A robot's tool turns in a thin crossed-roller bearing at the front of its wrist. This part must hold the bearing's outer ring in the housing and carry the oil seal. With the housing's front face as zero and forward as plus, the 98 mm ring stands from −5 to 6 mm. Six M3 screws on a 91 mm circle pass through it into the housing. The inner ring, 77 mm across, turns behind the part. A seal 72 × 82 × 5 mm runs on the 72 mm tool flange, whose face is at 20 mm. As the wrist bends, a fixed wall passes 53 mm from the axis. The joint sees 80 N·m of bending at peak. Coolant splashes; a zero mark is needed. 1,000 yearly.

This is a ring with two bores, turned from 6061-T6 to save weight at the arm's far end. Its 104 mm outside clears the fixed wall by 1 mm. The 98 mm bore slips over the bearing and centres the seal on it.

The rear edge stops 0.2 mm short of the housing, so the screws clamp the ring and not the casting. Left open, this slit would let coolant in to the bearing. So at assembly anaerobic flange sealant, of a grade for gaps up to 0.25 mm, fills it and coats both end faces of the outer ring, clear of the rollers; that also shuts the way in past the screws. At 80 N·m the joint is pulled at the worst screw by 4 × 80/(6 × 0.091) = 590 N. An M3 of class 12.9, tightened to 600 MPa, clamps with 5.03 × 600 = 3,000 N, so the joint stays shut.

The front bore is 82 mm and 6 mm deep for the seal, with a 78 mm lip behind it that passes the turning inner ring. The screw heads sink 4 mm into the front face, leaving 5 mm of metal under them. A notch 2 mm wide in that face marks the axis's zero.

CAD program (build123d, mm):

```python
"""J6 cap. z runs forward along the tool's axis from the wrist's centre; the housing's front face, the brief's zero, is at z = 55."""

import math
from typing import NamedTuple
from build123d import *

ADD = Mode.ADD
CUT = Mode.SUBTRACT


def slope(degrees):
    return math.tan(math.radians(degrees))


def polar(radius, degrees, about=(0, 0)):
    return about[0] + radius * math.cos(math.radians(degrees)), about[1] + radius * math.sin(math.radians(degrees))


def pcd(diameter, count, first=0):
    """Places on a pitch circle."""
    return [polar(diameter / 2, first + 360 * k / count) for k in range(count)]


def rect(x0, x1, y0, y1, radius=0):
    return [(x0, y0, radius), (x1, y0, radius), (x1, y1, radius), (x0, y1, radius)]


def along_z(z=0, x=0, y=0, way=1):
    return Plane((x, y, z), (1, 0, 0), (0, 0, way))


def outline(corners, plane=Plane.XY):
    """A sketch through corners (x, y) or (x, y, radius); a number gives a circle of that diameter."""
    if not isinstance(corners, list):
        return Face(Wire.make_circle(corners / 2, plane))
    points, turns = [Vector(*c[:2]) for c in corners], []
    for k, corner in enumerate(corners):
        at, radius = points[k], corner[2] if len(corner) > 2 else 0
        back, on = (points[k - 1] - at).normalized(), (points[(k + 1) % len(points)] - at).normalized()
        half = math.radians(back.get_angle(on)) / 2
        run = radius / math.tan(half)
        turns.append([at + back * run, at + (back + on).normalized() * (radius / math.sin(half) - radius), at + on * run] if radius else [at])
    edges = []
    for turn, following in zip(turns, turns[1:] + turns[:1]):
        if len(turn) > 1:
            edges.append(Edge.make_three_point_arc(*map(plane.from_local_coords, turn)))
        if (following[0] - turn[-1]).length > 1e-6:
            edges.append(Edge.make_line(plane.from_local_coords(turn[-1]), plane.from_local_coords(following[0])))
    return Face(Wire(edges))


def block(corners, z0, z1, plane=Plane.XY, mode=ADD):
    extrude(outline(corners, plane.offset(z0)), z1 - z0, plane.z_dir, mode=mode)


def turned(profile, plane=Plane.XY, mode=ADD):
    """A revolve about the plane's normal through corners (diameter, height) or (diameter, height, radius)."""
    side = Plane(plane.origin, plane.x_dir, -plane.y_dir)
    revolve(outline([(d / 2, *rest) for d, *rest in profile], side), Axis(plane.origin, plane.z_dir), mode=mode)


def sink(places, steps, point=True):
    """The same drilled hole below each place: (diameter, top, bottom) steps, ending in the drill's point."""
    corners = [(d / 2, z) for d, top, bottom in steps for z in (top, bottom)]
    tip = steps[-1][2] - point * steps[-1][0] / 2 * slope(20)
    hole = Solid.revolve(outline([(0, steps[0][1]), *corners, (0, tip)], Plane.XZ), 360, Axis.Z)
    add([hole.moved(place) for place in places], mode=CUT)


METRIC = {3: (0.5, 3.4, 6, 5.5, 2.5), 4: (0.7, 4.5, 8, 7, 3), 5: (0.8, 5.5, 9.5, 8.5, 4), 6: (1, 6.6, 11, 10, 5), 8: (1.25, 9, 14.5, 13, 6),
          10: (1.5, 11, 17.5, 16, 8), 12: (1.75, 13.5, 19.5, 18, 10), 16: (2, 18, 26, 24, 14)}
LOCK_WASHER = {4: 0.5, 5: 0.6, 6: 0.7, 8: 0.8}  # ribbed, as wide as the head and captive under it, on screws with a short grip


class Bolts(NamedTuple):
    """A set of screws in a joint's frame: their heads bear at z = head and look the given way; grip lies between head and thread."""
    size: int
    length: int
    grip: float
    head: float
    way: int
    spots: list
    button: bool = False
    locked: bool = False

    @property
    def washer(self):
        return LOCK_WASHER[self.size] if self.locked else 0

    @property
    def thread(self):
        return self.length - self.grip + 2 * METRIC[self.size][0]

    @property
    def drilled(self):
        return self.thread + 2.5 * METRIC[self.size][0]

    def places(self, frame=Plane.XY, down=0):
        return [Plane(frame.from_local_coords((x, y, self.head - self.way * down)), frame.x_dir, frame.z_dir * self.way).location for x, y in self.spots]


def clear(bolts, frame=Plane.XY, sunk=0):
    _, hole, counterbore, _, _ = METRIC[bolts.size]
    sink(bolts.places(frame), [(counterbore, sunk, 0)] * bool(sunk) + [(hole, 0, -bolts.grip)], False)


class Mark(NamedTuple):
    """A witness notch in a face, from one radius out to another; the two of a joint line up at its zero."""
    face: Plane
    inner: float
    outer: float
    degrees: float

    def cut(self):
        along = Plane(self.face.origin, self.face.from_local_coords(polar(1, self.degrees)) - self.face.origin, self.face.z_dir)
        block(rect(self.inner - MARK_WIDE / 2, self.outer + MARK_WIDE / 2, -MARK_WIDE / 2, MARK_WIDE / 2, MARK_WIDE / 2), -MARK_DEEP, 0, along, CUT)


MARK_WIDE, MARK_DEEP = 2, 1.5
HEAD_FRONT = 55
HEAD_RING = 104
J6_BEARING = 98
J6_BEARING_AT = 50
J6_BEARING_END = 61
J6_RACE = 75
J6_SEAL = (72, 82, 5)
J6_CAP_END = 70
J6_OUTER_BOLTS = Bolts(3, 25, 16, J6_BEARING_AT + 16, 1, pcd(91, 6, 30))
CAP_MARK = Mark(along_z(J6_CAP_END), J6_SEAL[1] / 2 + 2, J6_SEAL[1] / 2 + 7, 180)


def j6_cap_profile():
    rear, seal = HEAD_FRONT + 0.2, J6_SEAL[1]  # flange sealant fills the slit behind the rear edge
    return [(J6_BEARING + 1, rear), (HEAD_RING, rear), (HEAD_RING, J6_CAP_END - 2), (HEAD_RING - 4, J6_CAP_END), (seal + 1, J6_CAP_END), (seal, J6_CAP_END - 0.5), (seal, J6_CAP_END - 6), (J6_RACE + 3, J6_CAP_END - 6),
            (J6_RACE + 3, J6_BEARING_END), (J6_BEARING, J6_BEARING_END), (J6_BEARING, rear + 0.5)]


with BuildPart() as part:
    turned(j6_cap_profile())
    clear(J6_OUTER_BOLTS, sunk=J6_CAP_END - J6_OUTER_BOLTS.head)
    CAP_MARK.cut()

result = part.part
```
